Attachments on a grinder's table are drawn against its front edge by small jaws, 800 a year. Heights count from the table's top and depths from the attachment's front face, which is 20 mm high: the table's edge begins 6 mm behind that face and slopes back another 3 mm over the 20 mm down to a ledge. A hand knob on an M8 stud, 7 mm above the table, presses the jaw towards the attachment with about 2 kN; grit is everywhere, and the jaw must come off without tools.

The jaw is a small lever: the knob pushes in the middle, the top rests on the attachment and the hook presses on the table. C45, milled from bar and blackened, takes this easily.

The inner face is relieved by 1 mm from 14 mm above the table down to the hook, so the jaw bears only at its top and at the hook. The hook reaches 6.6 mm in at 4 mm below the table's top and slopes at 8°, close to the edge's 8.5°, so it pulls down a little as it pulls in. It ends 12 mm down, 8 mm clear of the ledge.

With about half the 2 kN on the hook, 11 mm below the stud, the 9 mm section beside the hole sees roughly 25 N/mm². The width of 42 mm keeps the jaw square to the edge, and a 9 mm hole passes the stud.

The model, in CadQuery:

```python
"""Jaw."""

import cadquery as cq

JAW_THICK = 10
JAW_Z = 7
JAW_RELIEF, JAW_HOOK = (-1, -4), [(6.6, -4), (7.72, -12)]  # the hook, at 8 degrees, reaches under the table's edge

jaw = (
    cq.Workplane("YZ")
    .polyline([(-JAW_THICK, 26), (0, 26), (0, 14), (JAW_RELIEF[0], 14), JAW_RELIEF, *JAW_HOOK, (-JAW_THICK, JAW_HOOK[1][1])])
    .close()
    .extrude(21, both=True)
)
jaw = jaw.cut(cq.Workplane("XZ", origin=(0, 0, JAW_Z)).circle(9 / 2).extrude(JAW_THICK))

result = jaw
```
